Design the shaft on which a motorcycle's fork steers. Heights are from the underside of the lower yoke.

| Neighbour | From | To | Bore |
|---|---|---|---|
| Lower yoke, aluminium, must not turn on the shaft | 0 | 26 | 25 |
| Spacer | 26 | 29 | 25.2 |
| Two taper roller bearings, 15 wide, at the ends of this space | 29 | 193 | 25 |
| Spacer | 193 | 196 | 25.2 |
| Adjusting nut M24 x 1.5 | 196 | 208 | |
| Top yoke | 208 | 234 | 22 |
| Top nut M20 x 1.5 | 234 | 244 | |

All sizes are in mm. In a pothole the lower yoke pushes forward with 4.5 kN and the top yoke pulls back with 3.1 kN; a further 130 N·m may enter at either yoke. Water can get past the seals. Quantity: 2,000 a year.

Every neighbour goes on from the top, so the diameters only step down: 25.05 mm for the lower yoke, 24.98 for the bearings, M24, 21.95 for the top yoke, M20. The first is 0.05 mm over its bore, a press fit that stops the yoke from turning. A 32 x 4 mm flange at the foot lets the adjusting nut draw yoke, spacer and bearings together.

The M24 step is 13 mm long and ends at 206 mm, 2 mm below the top of a full 12 mm nut. A thin M24 nut may be up to 1.1 mm lower. On a step that reached 208 mm the top yoke would then land and leave the adjusting nut unlocked, free to work loose; here at least 0.9 mm stays free. The top yoke comes down with a low nut, so the M20 thread starts at 229 mm. That is 3.9 mm below the lowest place of the yoke's top, which keeps the top nut off the thread's run-out.

The weakest place is the root of the M24 thread, just above the upper bearing. The top yoke's pull acts 28 mm away, 87 N·m; with all of the extra 130 N·m that makes about 217 N·m on 1,070 mm³, or 203 MPa. Quenched and tempered 42CrMo4 leaves a wide margin for years of such knocks.

It is turned from bar with the tailstock in, and the seats of yoke and bearings are ground. Zinc plating is masked off these seats.

The model, in OpenSCAD:

```openscad
// Steering stem. z = 0 is the foot of the flange, 4 mm below the underside of the lower yoke.

$fn = 96;

EDGE = 0.5;
PRESS_FIT = 0.05;
HEAD_L = 164;
YOKE_T = 26;
STEM_D = 25;
STEM_TOP_D = 22;
// [diameter, length] of each step, from the flange up
STEERING_STEM = [
    [32, 4],
    [STEM_D + PRESS_FIT, YOKE_T],
    [STEM_D - 0.02, HEAD_L + 3],
    [24, 13],  // the M24 step ends below the top of its nut, clear of the top yoke
    [STEM_TOP_D - 0.05, YOKE_T - 3],
    [20, 17]
];

// height of the foot of step i
function foot(i) = i == 0 ? 0 : foot(i - 1) + STEERING_STEM[i - 1][1];

module stem_profile() {
    last = len(STEERING_STEM) - 1;
    top = foot(last + 1);
    polygon([
        [0, 0],
        [STEERING_STEM[0][0] / 2 - EDGE, 0],
        for (i = [0:last]) each [
            [STEERING_STEM[i][0] / 2, i == 0 ? EDGE : foot(i)],
            [STEERING_STEM[i][0] / 2, i == last ? top - EDGE : foot(i + 1)]
        ],
        [STEERING_STEM[last][0] / 2 - EDGE, top],
        [0, top]
    ]);
}

rotate_extrude() stem_profile();
```
